- Joins a robot's shoulder (J2) to its elbow (J3). Datum: J2 axis; levels from the robot's mid-plane.
- J2 reducer output: face at 212, spigot 245, twelve M16 threads on a 200 circle, 8 mm pin at radius 100.
- J3 reducer output, 850 along: face at 204, spigot 168, twelve M12 on 136, pin at radius 68.
- The reducers' fixed cases stand inside the arm's hubs: J2's is 325 across up to 134, with bolt heads to 146, then 284 up to 192; J3's is 202 across up to 188.
- The turret's ring, 362 across, ends at 82; the elbow's, 256 across, at 157.
- Peak torque: 7800 N m at J2, 3900 at J3.
- Turret buffer faces, 152 degrees forward and 97 back of upright, radius 220 to 254, levels 102 to 146, stop it at 137 and 92 with 33 kN.
- The elbow's stop finger sweeps radii 134 to 172 about J3, up to level 196. The arm holds its buffers (25 kN) 35 degrees either side of the line to J2.
- A 42.5 mm conduit runs along the outer side.
- Foundry dust and spray; 300 a year.

Stiffness and two accurate seats at 850 mm matter most, so I cast a closed hollow arm in ductile iron. At 300 a year a sand mould with cores suits it.

At mid-length the section is about 206 × 110 mm with walls of 8 to 13 mm. Even the full 7800 N m bends it to only about 27 MPa there. The core comes out through the two bolt recesses on the outer side, which also let a hex key reach the reducer bolts, and through a mouth about 37 mm wide into the room round the J2 reducer.

The inner face is flat at level 203, 7 mm clear of the elbow's finger. Both hubs swell inward to meet the neighbouring rings, with gaps of 2 mm at the shoulder and 3 mm at the elbow.

One lug with radial flanks meets the shoulder buffers squarely, on a flared root. Two more carry the elbow's buffers. Two raised pads on the outer side take the conduit. Each reducer sits in an H7 bore, with one reamed hole for its pin.

CAD program (build123d, mm):

```python
"""Lower arm."""

import math
from functools import cache
from typing import NamedTuple
from build123d import *

SHOULDER_OUT, SHOULDER_UP = 200, 570
ARM_LENGTH, ELBOW_OFFSET, FOREARM_LENGTH, FLANGE_OUT = 850, 150, 1050, 165
J2_X = -SHOULDER_OUT


def along_x(y=0, z=0):
    return Plane((0, y, z), x_dir=(0, 1, 0), z_dir=(1, 0, 0))


def along_y(x=0, z=0):
    return Plane((x, 0, z), x_dir=(1, 0, 0), z_dir=(0, 1, 0))


def facing(axis, way, level, turn=0):
    """The plane at a level of an axis that looks along it (way 1) or against it (-1)."""
    x, y = polar(1, turn)
    return Plane(axis.origin + axis.z_dir * level, x_dir=axis.x_dir * x + axis.y_dir * y, z_dir=axis.z_dir * way)


def polar(radius, angle):
    return radius * math.cos(math.radians(angle)), radius * math.sin(math.radians(angle))


def ring(pitch_circle, count, start=0):
    return [polar(pitch_circle / 2, start + 360 * k / count) for k in range(count)]


STOCK = 3  # on the machined faces of castings
LEAD = 0.8  # lead-in of bores and spigots
DRAFT = 1.5
SEAT = "H7"


def path(points, closed=True):
    """Lines through (x, y) points; a third number rounds that corner."""
    spots, edges, last, first = [Vector(p[0], p[1]) for p in points], [], None, None
    for k, here in enumerate(spots):
        start = end = here
        arc = []
        if len(points[k]) > 2 and points[k][2]:
            a, b = (spots[k - 1] - here).normalized(), (spots[(k + 1) % len(spots)] - here).normalized()
            half, radius = math.acos(a.dot(b)) / 2, points[k][2]
            start, end = here + a * (radius / math.tan(half)), here + b * (radius / math.tan(half))
            arc = [Edge.make_three_point_arc(start, here + (a + b).normalized() * (radius / math.sin(half) - radius), end)]
        if last is None:
            first = start
        elif (start - last).length > 1e-6:
            edges.append(Edge.make_line(last, start))
        edges, last = edges + arc, end
    if closed and (first - last).length > 1e-6:
        edges.append(Edge.make_line(last, first))
    return Wire(edges)


def outline(points, plane=Plane.XY):
    face = Face(path(points))
    return plane * (face if face.normal_at().Z > 0 else -face)


def box_outline(x0, x1, y0, y1, radius=0):
    return [(x0, y0, radius), (x1, y0, radius), (x1, y1, radius), (x0, y1, radius)]


def spin(section, axis=Plane.XY, mode=Mode.ADD):
    """Revolves a section of (radius, level) points about the normal of a plane."""
    revolve(outline(section, Plane(axis.origin, x_dir=axis.x_dir, z_dir=-axis.y_dir)), Axis(axis.origin, axis.z_dir), mode=mode)


def slab(points, plane, low, high, mode=Mode.ADD, taper=0):
    """Extrudes an outline from one level of a plane to another."""
    face = outline(points, plane.offset(low))
    extrude(face if high > low else -face, abs(high - low), taper=taper, mode=mode)


def rod(d, low, high, axis=Plane.XY, mode=Mode.ADD):
    spin([(0, low), (d / 2, low), (d / 2, high), (0, high)], axis, mode)


@cache
def pad(points, plane_origin, x_dir, normal, height, taper, radius):
    with BuildPart() as part:
        plane = Plane(plane_origin, x_dir=x_dir, z_dir=normal)
        slab(points, plane, 0, height, taper=taper)
        if radius:
            fillet(part.faces().sort_by(Axis(plane.origin, plane.z_dir))[-1].edges(), radius)
    return part.part


def boss(points, plane, low, high, taper=DRAFT, radius=0, mode=Mode.ADD):
    """A drafted boss that rises from one level to another, with a rounded top edge."""
    way = 1 if high > low else -1
    points = tuple((p[0], way * p[1], *p[2:]) for p in points)
    add(pad(points, tuple(plane.offset(low).origin), tuple(plane.x_dir), tuple(plane.z_dir * way), abs(high - low), taper, radius), mode=mode)


PITCH = {3: 0.5, 4: 0.7, 5: 0.8, 6: 1, 8: 1.25, 10: 1.5, 12: 1.75, 16: 2, 24: 3}
CLEARANCE = {3: 3.4, 4: 4.5, 5: 5.5, 6: 6.6, 8: 9, 10: 11, 12: 13.5, 16: 17.5}
HEAD = {3: 5.5, 4: 7, 5: 8.5, 6: 10, 8: 13, 10: 16, 12: 18, 16: 24}
PLAIN_WASHER = {5: (5.3, 10, 1), 6: (6.4, 12, 1.6)}  # ISO 7089: bore, outside, thickness
NOTCH = 3


class Bore(NamedTuple):
    """A stepped bore, cut from the side "way" of an axis: (diameter, level of the floor) from the mouth inward. The first step is its face; a SEAT is an H7 fit with a lead-in."""
    axis: Plane
    way: int
    start: float
    steps: list


class Pocket(NamedTuple):
    axis: Plane
    way: int
    start: float
    floor: float
    corners: list


class Notch(NamedTuple):
    """A zero mark: a radial slot between two radii, sunk from a level on the side "way"."""
    axis: Plane
    way: int
    level: float
    depth: float
    angle: float
    radii: tuple


class Holes(NamedTuple):
    """Holes that enter at a level from the side "way". A pitch taps them, as deep as "depth"."""
    axis: Plane
    way: int
    level: float
    points: list
    d: float
    depth: float
    pitch: float = 0
    through: bool = False
    reamed: bool = False
    flat: bool = False
    countersink: float = 0

    @property
    def drilled(self):
        return self.depth + 3 * self.pitch * (not self.through)

    @property
    def local(self):
        return self._replace(axis=Plane.XY)

    def places(self):
        plane = facing(self.axis, self.way, self.level)
        return [plane.location * Pos(x, self.way * y) for x, y in self.points]


class Bolts(NamedTuple):
    """Screws whose heads bear at a level and look to the side "way"; they clamp the thickness "grip", which includes their washer."""
    axis: Plane
    way: int
    level: float
    points: list
    d: int
    length: float
    grip: float
    standard: str = "ISO4762"
    washer: bool = False

    @property
    def local(self):
        return self._replace(axis=Plane.XY)

    def on(self, axis):
        return self._replace(axis=axis)

    def clear(self):
        return Holes(self.axis, self.way, self.level, self.points, CLEARANCE[self.d], self.grip, through=True)

    def sunk(self, depth):
        _, across, under = PLAIN_WASHER[self.d] if self.washer else (0, HEAD[self.d] + (self.d > 8 or self.standard == "ISO7380"), 0)
        return Holes(self.axis, self.way, self.level + self.way * depth, self.points, across + 1, depth + under, flat=True)

    def tapped(self, through=0):
        depth = through or math.ceil(self.length - self.grip + 2 * PITCH[self.d])
        return Holes(self.axis, self.way, self.level - self.way * self.grip, self.points, self.d, depth, PITCH[self.d], bool(through))

    def places(self):
        return self.clear().places()


@cache
def hole_shape(d, depth, pilot, drilled, countersink):
    with BuildPart() as part:
        tail = [(pilot / 2, -depth), (pilot / 2, -drilled)] if drilled > depth else []
        mouth = [(0, 1), (countersink / 2 + 1, 1), (d / 2, (d - countersink) / 2)] if countersink else [(0, 0.01), (d / 2, 0.01)]
        spin([*mouth, (d / 2, -depth), *tail, (0, -drilled)])
    return part.part


def machine(*cuts):
    """Cuts bores, pockets, notches and holes into the part that is being built."""
    for cut in cuts:
        if isinstance(cut, Bore):
            (d, level), *inner = cut.steps
            section = [(0, cut.start), (d / 2, cut.start), (d / 2, level)]
            for d, floor, *seat in inner:
                section += [(d / 2 + LEAD, level), (d / 2, level - cut.way * LEAD)] if seat else [(d / 2, level)]
                section.append((d / 2, floor))
                level = floor
            spin([*section, (0, level)], cut.axis, Mode.SUBTRACT)
        elif isinstance(cut, Pocket):
            slab(cut.corners, cut.axis, cut.floor, cut.start, Mode.SUBTRACT)
        elif isinstance(cut, Notch):
            slot = box_outline(cut.radii[0] - NOTCH / 2, cut.radii[1] + NOTCH / 2, -NOTCH / 2, NOTCH / 2, NOTCH / 2)
            slab(slot, facing(cut.axis, cut.way, cut.level, cut.angle), -cut.depth, 1, Mode.SUBTRACT)
        else:
            past = 0.01 * cut.through
            with Locations(*cut.places()):
                add(hole_shape(cut.d, cut.depth + past, cut.d - cut.pitch, cut.drilled + past, cut.countersink), mode=Mode.SUBTRACT)


DECK_TOP = 160
SKIRT_BOTTOM = 168
RING_RADIUS = 181
J2_SEAM = 82
J2_AXIS = along_y(J2_X, SHOULDER_UP)
ARM_FACE, ARM_PARTING, J2_HUB_RADIUS, J3_HUB_RADIUS = 203, 210, 199, 126
J2_HUB_BACK, J3_HUB_BACK, J2_CAP_SEAT, J3_CAP_SEAT, J3_SEAM = 262, 250, 292, 204, 157
J3_AXIS, J3_AXIS_ON_ARM = along_y(), along_y(0, ARM_LENGTH)
CLAMP_PADS = [(350, 320), (590, 320)]  # level along the arm, top of the pad
J4_RING_FRONT = -245
J4_AXIS, J4_AXIS_ON_FOREARM = along_x(0, ELBOW_OFFSET), along_x().offset(FOREARM_LENGTH)
CHEEK_IN = 72
COLLAR_FACE = 773
WRIST_FRONT = -126
WRIST_PAD = 50


class Reducer(NamedTuple):
    """A cycloidal reducer with its main bearings. Each part is (diameter, from, to) along the joint's axis."""
    ratio: int
    flange: tuple
    body: tuple
    carrier: tuple
    input: tuple
    bore: int
    seat: float  # the face of the flange that is bolted down
    output: float  # the carrier's output face
    o_ring: int  # bore of the O-ring in that face; it lies between the grease and every bolt hole that leads outside

    @property
    def case_seal(self):
        """Level, bore and cord of the O-ring on the spigot."""
        way = 1 if self.seat == self.flange[2] else -1
        return self.seat + 7 * way, self.body[0] - 3, 2

    @property
    def carrier_seal(self):
        way = 1 if self.output == self.carrier[2] else -1
        return self.output - 0.6 * way, self.o_ring, 2


J1 = Reducer(42, (320, 200, 230), (280, 170, 262), (240, 154, 266), (120, 215, 270), 78, 230, 154, 160)
J2 = Reducer(161, (325, 104, 134), (284, 90, 192), (245, 92, 212), (60, 140, 178), 61, 104, 212, 160)
J3 = Reducer(129, (238, 118, 142), (202, 102, 188), (168, 104, 204), (44, 134, 166), 45, 118, 204, 104)
J4 = Reducer(75, (218, -275, -245), (180, -275, -212), (160, -284, -210), (78, -245, -205), 44, -245, -284, 152)
J5 = Reducer(105, (160, 52, 72), (132, 52, 104), (118, 46, 106), (52, 62, 119), 40, 72, 46, 110)
J2_CARRIER_BOLTS = Bolts(along_y(), 1, 234, ring(200, 12, 15), 16, 45, 22)
J3_CARRIER_BOLTS = Bolts(J3_AXIS_ON_ARM, 1, 224, ring(136, 12, 15), 12, 40, 20)
DOWEL = 8
DOWEL_AT = {1: Holes(Plane.XY, 1, J1.output, [polar(100, 23)], DOWEL, 12, reamed=True),
            2: Holes(along_y(), -1, J2.output, [(100, 0)], DOWEL, 12, reamed=True),
            3: Holes(J3_AXIS_ON_ARM, -1, J3.output, [(68, 0)], DOWEL, 12, reamed=True),
            4: Holes(J4_AXIS_ON_FOREARM, 1, J4.output, [(65, 0)], DOWEL, 12, reamed=True),
            5: Holes(along_y(), 1, J5.output, [(0, 46)], DOWEL, 12, reamed=True)}
J3_MARK = 24  # from the line of the lower arm
J2_LUG_FACE = 102  # level of the end of the arm's stop lug
MARKS = {"base": Notch(Plane.XY, 1, DECK_TOP, 3, 180, (178, 192)), "skirt": Notch(Plane.XY, -1, SKIRT_BOTTOM, 12, 180, (183, 189)),
         "shoulder": Notch(J2_AXIS, 1, J2_SEAM - 1, 4, -90, (184, 197)), "arm hub": Notch(along_y(), -1, J2_SEAM + 2, 5, -90, (179, 188)),
         "arm line": Notch(along_y(), -1, J2_LUG_FACE, 1.5, -90, (218, 238)), "arm lug": Notch(J3_AXIS_ON_ARM, -1, 152, 3, 90 - J3_MARK, (130, 148)),
         "J3 ring": Notch(J3_AXIS, 1, 146, 3, 90 - J3_MARK, (132, 142)), "J4 ring": Notch(J4_AXIS, -1, J4_RING_FRONT, 6, 90, (114, 124)),
         "collar": Notch(along_x(), 1, COLLAR_FACE, 6, 90, (107, 112)), "cheek": Notch(along_y(), -1, CHEEK_IN, 6, -90, (81.5, 85)),
         "drum": Notch(along_y(), 1, WRIST_PAD, 8, -90, (67, 74)), "nose": Notch(along_x(), -1, WRIST_FRONT, 6, 0, (65, 70)),
         "flange": Notch(Plane.XY, -1, -FLANGE_OUT, 14.5, 0, (62.5, 65))}
SHEET = 2
J2_CAP_SCREWS = Bolts(along_y(), 1, J2_HUB_BACK + SHEET, ring(264, 6), 5, 10, SHEET, "ISO7380")
J3_CAP_SCREWS = Bolts(J3_AXIS_ON_ARM, 1, J3_HUB_BACK + SHEET, ring(182, 4, 45), 5, 10, SHEET, "ISO7380")
CLAMP_SCREWS = [Bolts(along_y(0, z), 1, top + SHEET, [(-34, 0), (34, 0)], 6, 12, SHEET) for z, top in CLAMP_PADS]
STOP_PAD = 16
STOP_WEB = 4
STOP_LEVELS = (J2_LUG_FACE, 146)
J2_LUG_FLANKS, J2_LUG_RADII = (-15, 5), (211, 262)  # the flanks' angles from the line of the arm
J3_STOP_ANGLE, J3_LUG_ANGLE, J3_LUG_RADII, J3_LUG_LEVELS = 35, 22, (132, 176), (152, ARM_FACE + 2)


def j3_lug_plane(side):
    """On the arm's inner face, with x along the face of a J3 buffer."""
    return facing(J3_AXIS_ON_ARM, -1, J3_LUG_LEVELS[1], 90 - side * J3_STOP_ANGLE)


def j3_stop_face(side):
    """It leans with the draft of its lug."""
    lug, middle = j3_lug_plane(side), (J3_LUG_LEVELS[1] - J3_LUG_LEVELS[0]) / 2
    normal = lug.y_dir * (side * polar(1, DRAFT)[0]) + lug.z_dir * polar(1, DRAFT)[1]
    seat = lug.from_local_coords((sum(J3_LUG_RADII) / 2 - 1, -side * (STOP_PAD + middle * math.tan(math.radians(DRAFT))), middle))
    return Plane(seat + normal * STOP_PAD, x_dir=lug.x_dir, z_dir=normal)


def pad_screws(face):
    return Bolts(face, 1, STOP_WEB - STOP_PAD, [(0, -10), (0, 10)], 6, 16, STOP_WEB, "ISO7380")


J3_STOPS = [j3_stop_face(side) for side in (1, -1)]
J3_STOP_SCREWS = [pad_screws(face) for face in J3_STOPS]


def plug_holes(axis, way, level, points, depth):
    """Grease ports, M10 x 1 for DIN 906 taper plugs, which seal in the thread, with the passage behind them. Each room has a way in and a way out."""
    return [Holes(axis, way, level, points, 9, depth), Holes(axis, way, level, points, 10, 12, 1, countersink=14)]


J2_PORTS = plug_holes(along_y(), 1, 230, [(-30, 0), (30, 0)], 17)
J3_PORTS = plug_holes(J3_AXIS_ON_ARM, 1, 221, [(-22, 0), (22, 0)], 16)
ARM_ROWS = [(-80, 168, 221, 235), (-10, 195, 243, 257), (55, 187, 259, 273), (120, 166, 274, 288), (200, 135, 292, 306), (280, 113, 301, 315), (370, 104, 301, 315),
            (470, 103, 297, 311), (570, 103, 291, 305), (670, 103, 282, 296), (750, 108, 268, 282), (835, 120, 236, 247)]
ARM_ROOM = [(100, 126, 220, 252), (158, 130, 218, 253), (205, 121, 213, 286), (280, 102, 212, 302), (370, 94, 212, 304),
            (670, 93, 212, 285), (722, 94, 212, 273), (742, 60, 222, 243), (790, 36, 227, 243)]


def arm_section(z, half, side, crown):
    lean = math.tan(math.radians(DRAFT))
    right = [(half - lean * (ARM_PARTING - 110), 110), (half, ARM_PARTING), (half - lean * (side - ARM_PARTING), side, 10), (half - 34, crown, 30)]
    return outline([*right, *[(-p[0], *p[1:]) for p in reversed(right)]], Plane.XY.offset(z))


@cache
def arm_body():
    with BuildPart() as part:
        loft([arm_section(*row) for row in ARM_ROWS])
        # The seats of the two caps are sunk into its back.
        for axis, d, level in ((along_y(), J2_CAP_SEAT, J2_HUB_BACK), (J3_AXIS_ON_ARM, J3_CAP_SEAT, J3_HUB_BACK)):
            spin([(0, level + STOCK), (d / 2 - STOCK - 1, level + STOCK), (d / 2 - 2, level + 60), (0, level + 60)], axis, Mode.SUBTRACT)
        # The inner face is flat, and swells into the shoulder hub.
        spin([(185, 100), (185, 122), (272, ARM_FACE, 30), (1000, ARM_FACE), (1000, 100)], along_y(), Mode.SUBTRACT)
        # The hub's rim reaches the mould's parting all round, and so is a little fuller below
        spin([(0, J2_SEAM - 1), (RING_RADIUS, J2_SEAM - 1), (RING_RADIUS + 0.2, J2_SEAM + 4), (J2_HUB_RADIUS - 2.5, 100, 6), (J2_HUB_RADIUS, ARM_PARTING), (J2_HUB_RADIUS - 0.3, ARM_PARTING + 6, 10),
              (150, J2_HUB_BACK + STOCK), (0, J2_HUB_BACK + STOCK)], along_y())
        spin([(0, J3_SEAM), (J3_HUB_RADIUS - 1.5, J3_SEAM), (J3_HUB_RADIUS, ARM_PARTING), (J3_HUB_RADIUS - 0.6, 230, 16), (104, J3_HUB_BACK + STOCK), (0, J3_HUB_BACK + STOCK)], J3_AXIS_ON_ARM)
        # Stop lugs: one for J2, with radial flanks on a flared root, and two for J3
        for wider, corner, top, taper, radius in ((2, 5, J2_LUG_FACE, DRAFT, 1.5), (18, 20, STOP_LEVELS[1] + 14, 21, 0)):
            front, rear = ([(polar(r, angle)[1] + math.copysign(wider, angle), polar(r, angle)[0], corner) for r in J2_LUG_RADII] for angle in J2_LUG_FLANKS)
            boss([*rear, *front[::-1]], Plane.XZ, -ARM_FACE - 2, -top, taper=taper, radius=radius)
        for side in (1, -1):
            for (inner, outer), top, taper in ((J3_LUG_RADII, J3_LUG_LEVELS[0], DRAFT), ((112, 140), J3_SEAM + 6, 3)):
                corners = [(inner, -side * STOP_PAD, 3), (outer, -side * STOP_PAD, 4), (*polar(outer, -side * J3_LUG_ANGLE), 10), (*polar(inner, -side * J3_LUG_ANGLE), 3)]
                boss(corners, j3_lug_plane(side), 0, J3_LUG_LEVELS[1] - top, taper=taper)
        for z, top in CLAMP_PADS:
            boss(box_outline(-50, 50, -17, 17, 10), along_y(0, z), 288, top, taper=4)
    return part.part


@cache
def arm_hollows():
    """The hollow of the arm with both bolt recesses, and the two reducer bells."""
    with BuildPart() as part:
        loft([outline(box_outline(-half, half, near, far, min(22, (far - near) / 2 - 4)), Plane.XY.offset(z)) for z, half, near, far in ARM_ROOM], ruled=True)
        rod(270, J2.output, J2_CARRIER_BOLTS.level + STOCK, along_y(), Mode.SUBTRACT)  # the seat of the bolts stays whole
        spin([(0, 230), (62, 230), (72, 237), (115, 237), (115, 300), (0, 300)], along_y())
        spin([(0, 221), (38, 221), (44, 227), (79, 227), (79, 290), (0, 290)], J3_AXIS_ON_ARM)
        spin([(0, 70), (164, 70), (164, 98), (182, 109), (186, 116), (187, 201), (153, 236), (149, 238), (137, 238), (133, 234), (131, 203), (119.5, 203), (119.5, 209), (72, 209), (62, 214), (0, 214)], along_y())
        spin([(0, 145), (100, 145), (100, 168), (112, 173), (114, 176), (114, 190), (111, 193), (81, 193), (81, 201), (44, 201), (38, 206), (0, 206)], J3_AXIS_ON_ARM)
    return part.part


ARM_CUTS = {
    "inner": [Bore(along_y(), -1, 76, [(372, J2_SEAM + 2), (334, 104)]), Bore(along_y(), -1, 198, [(256, J2.output - 6), (J2.carrier[0], J2.output, SEAT)]), DOWEL_AT[2],
              Bore(J3_AXIS_ON_ARM, -1, 153, [(252, J3_SEAM + 3), (206, J3.output - 8), (J3.carrier[0], J3.output, SEAT)]), DOWEL_AT[3], MARKS["arm hub"], MARKS["arm line"], MARKS["arm lug"]],
    "outer": [Bore(along_y(), 1, 300, [(J2_CAP_SEAT, J2_HUB_BACK), (236, J2_CARRIER_BOLTS.level)]), J2_CARRIER_BOLTS.clear(), J2_CAP_SCREWS.tapped()._replace(depth=13),
              Bore(J3_AXIS_ON_ARM, 1, 295, [(J3_CAP_SEAT, J3_HUB_BACK), (164, J3_CARRIER_BOLTS.level)]), J3_CARRIER_BOLTS.clear(), J3_CAP_SCREWS.tapped()],
    "jig": [*J2_PORTS, *J3_PORTS, *[screws.tapped() for screws in (*CLAMP_SCREWS, *J3_STOP_SCREWS)]],
}
body = arm_body()
hollow = arm_hollows()
cuts = ARM_CUTS

with BuildPart() as part:
    add(body)
    add(hollow, mode=Mode.SUBTRACT)
    for group in cuts.values():
        machine(*group)

result = part.part
```
